- Covers the vacuum pump on the side of a lifter's frame and lets out its heat; the pump draws 80 W.
- Datum: the outer front edge of a frame post. x runs outward, z toward the operator, y along the post from the pump's middle.
- The pump reaches x = 110, z = 46 and y = 95 mm each way. Its hose elbows begin at x = 23, near z = 38.
- The post has two M5 threads in its front face, at x = -14, y = 48 mm each way.
- The pump's tray has an outer wall, 196 mm long, with its outside at x = 119. It ends at z = -28 and carries two M4 nuts at z = -38, y = 70 mm each way.
- A handle tube runs at x = 203; stay inside it.
- Site knocks, rain. 300 a year.

A pump that draws 80 W needs air more than a tight box, so the cover is one strip of sheet with open ends. It keeps off knocks, but rain can fall in when one end looks up, so the pump's own resistance to water has to be tested.

The sheet is 5052-H32, 2 mm thick and 196 mm wide like the tray; this alloy bends without cracking. Four bends make the section: a foot on the post, a slope past the elbows, a top whose inside is 2 mm above the pump, a 15 mm bevel in place of a sharp corner, and an outer wall. That wall laps the tray's by 20 mm, and its outside is at x = 121, far from the handle.

The laser cuts 64 vents of 5 mm in the outer wall, above the lap: 1260 mm² in all, each too small for a finger. All four screw holes are 5.5 mm, which gives the M4 side screws room for the error of the bends.

CAD program (FreeCAD, mm):

```python
"""Pump cover."""

import math

import FreeCAD as App
import Part
from FreeCAD import Vector

CLEARANCE = {3: 3.4, 4: 4.5, 5: 5.5, 6: 6.6, 8: 9.0, 10: 11.0}
TRAY_T = 3
COVER_T = 2
COVER_R = 2
SHEET_CORNER_R = 3
COVER_SCREW_X = -14
BOX_SCREW_V = 48
PUMP_BOX_W, PUMP_WALL_X, PUMP_TOP, PUMP_SCREW_H = 196, 116, 50, -38
VENT_D, VENT_PITCH, VENT_ROWS, VENT_COLUMNS = 5, 11, (-14, -3, 8, 19), 16

PX = Vector(1, 0, 0)
NZ = Vector(0, 0, -1)


def bore(at, along, d, depth):
    """A drilled hole: its mouth, the way in, finished diameter and depth."""
    return Part.makeCylinder(d / 2, depth + 0.02, at - along * 0.01, along)


def rounded_polyline(points, radii):
    """Lines through the points, with an arc of the given radius at each inner corner."""
    edges = []
    start = points[0]
    for before, corner, after, r in zip(points, points[1:], points[2:], radii):
        u = (before - corner).normalize()
        w = (after - corner).normalize()
        half = u.getAngle(w) / 2
        inward = (u + w).normalize()
        setback = r / math.tan(half)
        arc_start = corner + u * setback
        arc_middle = corner + inward * (r / math.sin(half) - r)
        arc_end = corner + w * setback
        edges.append(Part.LineSegment(start, arc_start).toShape())
        edges.append(Part.Arc(arc_start, arc_middle, arc_end).toShape())
        start = arc_end
    edges.append(Part.LineSegment(start, points[-1]).toShape())
    return edges


def folded(corners, y, width, t, r):
    """A strip bent across its length: corners (x, z) of its middle plane, its width along Y, thickness and inside radius."""
    points = [complex(*p) for p in corners]
    normals = [1j * (b - a) / abs(b - a) for a, b in zip(points, points[1:])]
    mitres = [normals[0], *((a + b) / (1 + (a / b).real) for a, b in zip(normals, normals[1:])), normals[-1]]
    turns = [1 if (b / a).imag > 0 else -1 for a, b in zip(normals, normals[1:])]
    edges = []
    sides = []
    for side in (1, -1):
        offset = [p + side * m * t / 2 for p, m in zip(points, mitres)]
        line = [Vector(c.real, y - width / 2, c.imag) for c in offset]
        edges += rounded_polyline(line, [r + t * (turn != side) for turn in turns])
        sides.append(line)
    for k in (0, -1):
        edges.append(Part.LineSegment(sides[0][k], sides[1][k]).toShape())
    section = Part.Face(Part.Wire(Part.sortEdges(edges)[0]))
    strip = section.extrude(Vector(0, width, 0))
    ends = [e for e in strip.Edges if isinstance(e.Curve, Part.Line) and abs(e.Length - t) < 1e-6]
    return strip.makeFillet(SHEET_CORNER_R, ends)


COVER_FOOT_X = -24
PUMP_OUT = PUMP_WALL_X + TRAY_T
PUMP_SCREWS = [-70, 70]
PUMP_COVER = [(COVER_FOOT_X, 1), (-3, 1), (20, PUMP_TOP - 1), (PUMP_OUT - 14, PUMP_TOP - 1),
              (PUMP_OUT + 1, PUMP_TOP - 16), (PUMP_OUT + 1, PUMP_SCREW_H - 10)]

cover = folded(PUMP_COVER, 0, PUMP_BOX_W, COVER_T, COVER_R)

holes = [bore(Vector(COVER_SCREW_X, s * BOX_SCREW_V, COVER_T), NZ, CLEARANCE[5], COVER_T) for s in (-1, 1)]
holes += [bore(Vector(PUMP_OUT, v, PUMP_SCREW_H), PX, CLEARANCE[5], COVER_T) for v in PUMP_SCREWS]
for h in VENT_ROWS:
    for i in range(VENT_COLUMNS):
        v = (i - (VENT_COLUMNS - 1) / 2) * VENT_PITCH
        holes.append(bore(Vector(PUMP_OUT, v, h), PX, VENT_D, COVER_T))

result = cover.cut(holes)
Part.show(result)
```
